- Connects a suction or exhaust hose to a port in a 3 mm steel sheet. Four in each cleaning robot: 8,000 a year.
- The port is a round hole, 39 mm across at the largest.
- Two M4 studs stand beside it, 62 mm apart across its centre.
- An O-ring, 42 mm inside with a 2 mm cord, must seal against the sheet.
- The hose ends in a rubber cuff made for a 31 mm spigot. It grips over 15 mm and needs a few millimetres more behind it.
- Pressure: about 4.6 kPa below or above the room.
- Carries dusty air, or air with dirty water. Keep the bore as wide as the cuff allows.

At 8,000 a year, with a groove, a tube and a flange in one piece, this is a small moulding. ABS is stiff enough and isn't troubled by dirty water. The pressure pushes with only about 7 N over the O-ring's area, but the squeezed ring itself pushes with about 250 N in the usual rubber of 70 Shore A, so the ring sets the thickness. Order it in 50 Shore A, which brings that down to about 100 N.

The flange is 3 mm thick: a 52 mm disc with two ears for the studs. The O-ring groove in its face is 1.5 mm deep, which squeezes the 2 mm cord by a quarter once the flange lies on the sheet. With the soft ring each ear takes about 50 N. Over the 12 mm from stud nut to tube, 12 mm wide and 3 mm thick, it bends by about 0.13 mm with 17 MPa at its ends. The groove leaves only 1.5 mm, but near the middle of that length, where the bending moment is least: at the groove's outer edge, 2 mm from the middle, 50 N make 22 MPa. ABS yields near 40 MPa; the cord keeps nearly 0.4 mm of its 0.5 mm squeeze. Under a lasting load ABS creeps to about half its stiffness, but the ring pushes less as the ear gives: at about 28 N an ear they settle at 0.15 mm and 12 MPa, and the cord keeps 0.35 mm. The ring lies outside the 39 mm port, on sound metal.

The tube is 31 mm across at its tip and stands 26 mm high, so the cuff has its 15 mm and the nuts stay reachable. Its wall is about 2.5 mm, leaving a 26 mm bore. Outside and bore both widen by 0.7° toward the flange, so the core draws out through the flange.

The model, in CadQuery:

```python
"""Hose spigot."""

import math
import cadquery as cq

CLEAR = {3: 3.4, 4: 4.5, 5: 5.5, 6: 6.6}  # clearance holes by thread
WALL = 3
SPIGOT_D = 32
SPIGOT_H = 26
SPIGOT_PITCH = 62
ORING_BORE = 42
ORING_GROOVE = 1.5


def tan(degrees):
    return math.tan(math.radians(degrees))


def post(tip, way, d, length, draft=1):
    """A moulded boss or core pin: d across at its tip, growing along way."""
    cone = cq.Solid.makeCone(
        d / 2, d / 2 + length * tan(draft), length, cq.Vector(*tip), cq.Vector(*way)
    )
    return cq.Workplane(obj=cone)


def turned(outline):
    """A solid of revolution about z through (diameter, z)."""
    return (
        cq.Workplane("XZ")
        .polyline([(d / 2, z) for d, z in outline])
        .close()
        .revolve(360, (0, 0, 0), (0, 1, 0))
    )


flange = (
    cq.Workplane("XY")
    .circle(26)
    .extrude(WALL)
    .union(cq.Workplane("XY").slot2D(SPIGOT_PITCH + 12, 12).extrude(WALL))
    .faces(">Z")
    .workplane(origin=(0, 0, WALL))
    .rarray(SPIGOT_PITCH, 1, 2, 1)
    .hole(CLEAR[4])
)

spigot = (
    flange
    .union(post((0, 0, SPIGOT_H), (0, 0, -1), SPIGOT_D - 1, SPIGOT_H - 2, 0.7))
    .cut(post((0, 0, SPIGOT_H + 1), (0, 0, -1), SPIGOT_D - 2 * WALL, 45, 0.7))
    .cut(turned([(ORING_BORE - 0.2, 0), (ORING_BORE + 5.2, 0), (ORING_BORE + 5.1, ORING_GROOVE), (ORING_BORE - 0.1, ORING_GROOVE)]))
)

result = spigot
```
